Distances run forward from the rear face, on the roll axis; y to the far side, z up.
- Links a robot's roll spindle to its wrist fork and lets a cable bundle through.
- Spindle: 94 mm pilot, 10 deep; eight M8 screws on a 64 mm circle, needing 21 mm of thread; a 6 mm pin at z 32.
- Cable liner: 42 mm outside, from 10 to 48.
- Fork: flat face at 350; M8 screws at (±54, ±62), (−73, −1), (−73, −17); 6 mm pins at z ±61; a 104 mm O-ring.
- A 4 mm setting pin enters the rear face at y 81.
- Load: 500 N across the axis at 671 mm, and 200 N m of twist.
- As light as the foundry can pour it; heat-treated aluminium is available.
- Workshop air, splash. 400 a year.

Stress hardly matters here. Near the rear, where the tube is slimmest at about 148 × 144 mm, 500 N on a 630 mm lever gives under 4 MPa with a 6 mm wall. So the wall is a casting wall, and the work goes into the two ends.

To hold those 6 mm, the core keeps its first section, 136 × 132 mm, from 28 to 41 mm and widens with the outside only from there, which leaves about 6 mm all round. A core that widens from 28 mm on leaves only some 3.3 mm on the section's diagonals, about 50 mm from the rear face: still only about 5 MPa, but too thin to pour reliably or to allow for a core that shifts.

I cast it in A356-T6, lying over one core with a print at each end. The outside grows from a round root to a fuller section, 172 × 148 mm, that has corners for the fork's screws. Around the core's way through, both ends are solid for 28 mm. The fork's threads fit into that, but the spindle's don't: drilled from the bottom of the pilot, they reach 33.5 mm from the rear face. An inner boss carries the metal on to 40 mm.

The pilot and the liner's seat are bored from the same end. A small ear on the far side carries the setting pin's hole, which would otherwise miss the casting.

The part in build123d (millimetres):

```python
"""Forearm tube. x runs forward from the elbow joint, which lies 294 mm behind the rear face."""

import math
from bisect import bisect
from functools import cache
from itertools import accumulate
from typing import NamedTuple
from build123d import *

UP = (0, 0, 1)
FORE = (1, 0, 0)
AFT = (-1, 0, 0)
FAR = (0, 1, 0)
NEAR = (0, -1, 0)
DRAFT = 1.5
STOCK = 3  # on machined faces of castings
LEAD = 0.5  # lead-in chamfer
PITCH = {3: 0.5, 4: 0.7, 5: 0.8, 6: 1, 8: 1.25, 10: 1.5, 12: 1.75, 16: 2}
DOWEL_D, DOWEL_L = 6, 16
ZERO_PIN = 4
J4_ZERO, J4_ZERO_EAR = 81, (20, 16, 4)  # radius of the pin, on the far side
CORD_GROOVE = (2.8, 1.5)
CORD_LEAD_IN = (3, 15)  # ISO 3601-2: length and angle of the cone that leads an O-ring into its bore
FORK_RING = 104
NOSE_R = 90
SPINDLE_PCD = 64
SPINDLE_SCREWS = 8
SPINDLE_X = (247, 304)
SPINDLE_PILOT = 94
LINER_SEAT = 42
LINER_X = 342
TUBE_ROWS = [(294, 75, 74.5, 2), (335, 74, 72, 2.2), (400, 80, 75, 3.2), (490, 85, 77, 4.2), (580, 86, 75, 4.5), (644, 86, 74, 4.5)]  # x, half width, half height, fullness
LINK_WALL, TUBE_ENDS, TUBE_MOUTH, ROOT_BOSS = 6, 28, 96, (82, 12)
JOINT_SCREWS = [(y, z) for y in (-54, 54) for z in (-62, 62)] + [(-73, -1), (-73, -17)]
JOINT_DOWELS = [(0, 61), (0, -61)]  # a round dowel and a diamond pin


def polar(radius, angle, about=(0, 0)):
    return about[0] + radius * math.cos(math.radians(angle)), about[1] + radius * math.sin(math.radians(angle))


def plane(at, out, across=None):
    """A work plane at a point, looking out."""
    return Plane(origin=at, z_dir=out, x_dir=across or (FAR if abs(Vector(out).X) > 0.99 else FORE))


def place(at, out=UP, across=None):
    return plane(at, out, across).location


def ring(at, out, pcd, count, start=None):
    """Points on a pitch circle; without a start they straddle the centre lines."""
    first = 180 / count if start is None else start
    return [tuple(plane(at, out).from_local_coords(polar(pcd / 2, first + 360 * k / count))) for k in range(count)]


class Flat(NamedTuple):
    """A milled face or pocket floor. size: a diameter, or width, height and corner radius; over: the metal above it."""
    name: str
    at: tuple
    out: tuple
    size: object
    over: float = STOCK + 1
    cored: float = 0  # diameter that is open already
    free: bool = False  # nothing stands beside it
    across: tuple = None


class Bore(NamedTuple):
    """A round seat, sunk from its mouth. fit: H7, with a lead-in."""
    name: str
    at: tuple
    out: tuple
    d: float
    depth: float
    cored: float = 0
    fit: bool = False


class Groove(NamedTuple):
    """An O-ring's groove in a face; d is its middle."""
    name: str
    at: tuple
    out: tuple
    d: float


class Flare(NamedTuple):
    """An O-ring's lead-in at the far end of a bore, cut through that bore. at: where the cone begins; depth: to where it is clear of the casting."""
    name: str
    at: tuple
    out: tuple
    d: float
    depth: float = 1.5 * CORD_LEAD_IN[0]


class Holes(NamedTuple):
    """Drilled, tapped ("tap") or reamed ("ream") holes. sink: a counterbore's diameter and depth."""
    name: str
    spots: list
    out: tuple
    d: float
    depth: float
    kind: str = "drill"
    through: bool = False
    sink: tuple = None
    fine: float = 0

    @property
    def pitch(self):
        return self.fine or PITCH[self.d]

    @property
    def drill(self):
        """Diameter and depth of the drilled hole."""
        if self.kind == "tap":
            return round(self.d - self.pitch + 0.01, 1), self.depth + (0 if self.through else 2 * self.pitch)
        if self.kind == "ream":
            return round(self.d - (0.2 if self.d <= 13 else 0.5), 1), self.depth + (0 if self.through else 1)
        return self.d, self.depth

    def shifted(self, by):
        return [tuple(Vector(p) + Vector(self.out) * by) for p in self.spots]

    def seats(self, lift=0, frame=Location()):
        """Where the screws of these holes bear."""
        return [frame * place(p, self.out) for p in self.shifted(lift)]


def ring_seat(at, out, d, cored=0, depth=CORD_GROOVE[1]):
    """The recess for an O-ring in a joint face."""
    return Bore("O-ring seat", at, out, d, depth, cored)


def turned(profile, at=Plane.XY, corner=0):
    """A body of revolution about the plane's z, through (radius, height) points; corner rounds them."""
    with BuildPart() as spun:
        with BuildSketch(Plane.XZ) as half:
            with BuildLine():
                Polyline(*profile, close=True)
            make_face()
            if corner:
                fillet([v for v in half.vertices() if v.X > corner], corner)
        revolve(axis=Axis.Z)
    return spun.part.moved(at.location)


def tube(bore, outside, low, high, at=Plane.XY):
    return turned([(bore / 2, low), (outside / 2, low), (outside / 2, high), (bore / 2, high)], at)


def removed(cut):
    """The metal that a feature takes away."""
    if isinstance(cut, Flat):
        with BuildPart() as metal:
            with BuildSketch(plane(cut.at, cut.out, cut.across)):
                RectangleRounded(*cut.size) if isinstance(cut.size, tuple) else Circle(cut.size / 2)
            extrude(amount=cut.over)
        return [metal.part]
    if isinstance(cut, Groove):
        return [tube(cut.d - CORD_GROOVE[0], cut.d + CORD_GROOVE[0], -CORD_GROOVE[1], 0, plane(cut.at, cut.out))]
    if isinstance(cut, Flare):
        return [boss(cut.at, cut.out, cut.d, cut.depth, CORD_LEAD_IN[1])]
    if isinstance(cut, Bore):
        r = cut.d / 2
        mouth = [(r + LEAD, 0), (r, -LEAD)] if cut.fit else [(r, 0)]
        return [turned([(0, 0), *mouth, (r, -cut.depth), (0, -cut.depth)], plane(cut.at, cut.out))]
    steps = [cut.sink] * bool(cut.sink) + [(cut.d, cut.depth)] + [cut.drill] * (cut.drill[1] > cut.depth)
    tops = [0] + [depth for _, depth in steps]
    hole = turned([(0, 0), *[(d / 2, -z) for (d, depth), top in zip(steps, tops) for z in (top, depth)], (0, -tops[-1])])
    return [hole.moved(place(p, cut.out)) for p in cut.spots]


def machine(cuts):
    """Cuts the listed features into the part that is being built."""
    for cut in cuts:
        add(removed(cut), mode=Mode.SUBTRACT)


def boss(at, out, d, height, draft=2):
    """A round boss whose top lies at the point, widening to its root."""
    return turned([(0, 0), (d / 2, 0), (d / 2 + height * math.tan(math.radians(draft)), -height), (0, -height)], plane(at, out))


def pad(at, out, size, height, across=None, draft=2):
    """A rounded rectangular pad whose top lies at the point, widening to its root."""
    grow = height * math.tan(math.radians(draft))
    with BuildPart() as block:
        with BuildSketch(plane(at, out, across)):
            RectangleRounded(*size)
        with BuildSketch(plane(at, out, across).offset(-height)):
            RectangleRounded(size[0] + 2 * grow, size[1] + 2 * grow, size[2] + grow)
        loft(ruled=True)
    return block.part


def end_draft(x, way, reach=130, at=Plane.XY):
    """What comes off a casting's end at x so that it leaves the sand both ways from the parting, y = 0."""
    back = x - way * reach * math.tan(math.radians(1))
    with BuildPart() as wedge:
        with BuildSketch(at):
            Polygon((back, reach), (x, 0), (back, -reach), (x + 30 * way, -reach), (x + 30 * way, reach), align=None)
        extrude(amount=300, both=True)
    return wedge.part


def section(x, y0, y1, z0, z1, n, mid, slope):
    """The outline across a link at x. n: 2 an ellipse, 6 nearly square. Both halves lean in from the parting, mid, by slope."""
    y, half, edges = (y0 + y1) / 2, (y1 - y0) / 2, []
    for high in (z1 - mid, z0 - mid):
        lean = min(slope * abs(high), 0.6 * half)
        turns = [k * math.pi / 400 for k in range(401)]
        rise = [abs(math.sin(t)) ** (2 / n) if 0 < k < 400 else 0 for k, t in enumerate(turns)]
        fine = [Vector(x, y + (half - lean * r) * math.copysign(abs(math.cos(t)) ** (2 / n), math.cos(t)), mid + high * r) for t, r in zip(turns, rise)]
        run = [0, *accumulate((b - a).length for a, b in zip(fine, fine[1:]))]
        spots = [(bisect(run, s := run[-1] * k / 12) - 1, s) for k in range(1, 12)]
        points = [fine[0], *(fine[i] + (fine[i + 1] - fine[i]) * ((s - run[i]) / (run[i + 1] - run[i])) for i, s in spots), fine[-1]]
        ways = [Vector(0, -lean, way * high).normalized() * min(run[-1] / 12, 1.5 * abs(high)) for way in (1, -1)]
        edges.append(Edge.make_spline(points, ways, parameters=list(range(13)), scale=False))
    return Wire(edges)


def even(rows):
    """Rows at even steps, on curves that pass through the given ones and never overshoot them."""
    steps = [math.hypot(b[0] - a[0], max(abs(v - u) for u, v in zip(a[1:5], b[1:5]))) for a, b in zip(rows, rows[1:])]
    rates = [[(v - u) / h for u, v in zip(a, b)] for a, b, h in zip(rows, rows[1:], steps)]
    slopes = [rates[0], *([2 * p * q / (p + q) if p * q > 0 else 0 for p, q in zip(a, b)] for a, b in zip(rates, rates[1:])), rates[-1]]
    out, count = [], min(max(round(sum(steps) / 20), 10), 56)
    for i in range(count):
        s, k = i * sum(steps) / (count - 1), 0
        while k < len(steps) - 1 and s > steps[k]:
            s, k = s - steps[k], k + 1
        t, h = s / steps[k], steps[k]
        out.append([(1 + 2 * t) * (1 - t) ** 2 * a + t * (1 - t) ** 2 * h * p + t * t * (3 - 2 * t) * b + t * t * (t - 1) * h * q
                    for a, b, p, q in zip(rows[k], rows[k + 1], slopes[k], slopes[k + 1])])
    return out


def flowing(rows, at=Plane.XY):
    """A smooth link along the plane's x, through rows (x, y0, y1, z0, z1, fullness, parting)."""
    rows = even(rows)
    near = [(rows[max(k - 1, 0)], rows[min(k + 1, len(rows) - 1)]) for k in range(len(rows))]
    steep = [min(math.hypot(1, abs(b[2] - a[2]) / (b[0] - a[0])), 4) for a, b in near]
    return Solid.make_loft([at * section(*r, math.tan(math.radians(DRAFT)) * s) for r, s in zip(rows, steep)])


LINK_PLANE = Plane(origin=(0, 0, 0), x_dir=FORE, z_dir=NEAR)
ROOT_X, JOINT_X, ROOT_CORE = TUBE_ROWS[0][0], TUBE_ROWS[-1][0], LINER_SEAT - 2 * STOCK
SPINDLE_TAPS = Holes("spindle screws", ring((SPINDLE_X[1], 0, 0), AFT, SPINDLE_PCD, SPINDLE_SCREWS), AFT, 8, 21, "tap")
ROOT_PIN = Holes("spindle dowel", [(SPINDLE_X[1], 0, SPINDLE_PCD / 2)], AFT, DOWEL_D, DOWEL_L / 2, "ream")  # the pilot centres the spindle, and a diamond pin clocks it
JOINT_TAPS = Holes("fork screws", [(JOINT_X, y, z) for y, z in JOINT_SCREWS], FORE, 8, 20, "tap")
JOINT_PINS = Holes("fork dowels", [(JOINT_X, y, z) for y, z in JOINT_DOWELS], FORE, DOWEL_D, DOWEL_L / 2, "ream")
FORK_RING_SEAT = ring_seat((JOINT_X, 0, 0), FORE, FORK_RING, TUBE_MOUTH - 6)
FOREARM_CUTS = [
    Flat("fork face", (JOINT_X, 0, 0), FORE, (184, 164, 3), free=True),
    FORK_RING_SEAT, JOINT_TAPS, JOINT_PINS,
    Flat("root face", (ROOT_X, 0, 0), AFT, 2 * NOSE_R + 4, cored=ROOT_CORE - 6, free=True),
    Bore("spindle pilot", (ROOT_X, 0, 0), AFT, SPINDLE_PILOT, SPINDLE_X[1] - ROOT_X, ROOT_CORE, True),
    Bore("cable liner seat", (SPINDLE_X[1], 0, 0), AFT, LINER_SEAT, LINER_X - SPINDLE_X[1], ROOT_CORE, True),
    SPINDLE_TAPS, ROOT_PIN, Holes("J4 zero pin", [(ROOT_X, J4_ZERO, 0)], AFT, ZERO_PIN, J4_ZERO_EAR[0] - 5, "ream", True),
]


def link_rows(rows, wall=0, ends=None):
    """Loft rows of a forearm casting, parted on its upright middle plane."""
    places = [ends[0], *[row[0] for row in rows[1:-1]], ends[1]]
    return [(x, wall - high, high - wall, wall - wide, wide - wall, full, 0) for x, (_, wide, high, full) in zip(places, rows)]


@cache
def forearm_form():
    with BuildPart() as form:
        add(flowing(link_rows(TUBE_ROWS, ends=(ROOT_X - STOCK - 2, JOINT_X + STOCK + 2)), LINK_PLANE))
        add(pad((ROOT_X + 4, NOSE_R - 2, 0), FAR, J4_ZERO_EAR, 20))  # for the zero pin
        add([end_draft(ROOT_X - STOCK - 1, -1), end_draft(JOINT_X + STOCK + 1, 1)], mode=Mode.SUBTRACT)
        add(boss((JOINT_X - 8, 0, TUBE_ROWS[-1][2] + 3), UP, 10, 5, 25))  # marks the top
    return form.part


@cache
def forearm_room():
    """Hollow between a root flange and a fork flange"""
    with BuildPart() as room:
        add(flowing(link_rows([TUBE_ROWS[1], *TUBE_ROWS[1:]], LINK_WALL, (ROOT_X + TUBE_ENDS, JOINT_X - TUBE_ENDS)), LINK_PLANE))  # keeps its first section until the outside widens
        add(boss((ROOT_X + TUBE_ENDS + ROOT_BOSS[1], 0, 0), FORE, ROOT_BOSS[0], ROOT_BOSS[1] + 1, 30), mode=Mode.SUBTRACT)
        add(tube(0, ROOT_CORE, ROOT_X - 6, ROOT_X + 50, plane((0, 0, 0), FORE)))
        add(tube(0, TUBE_MOUTH, JOINT_X - 50, JOINT_X + 6, plane((0, 0, 0), FORE)))
    return room.part


with BuildPart() as forearm:
    add(forearm_form())
    add(forearm_room(), mode=Mode.SUBTRACT)
    machine(FOREARM_CUTS)

result = forearm.part
```
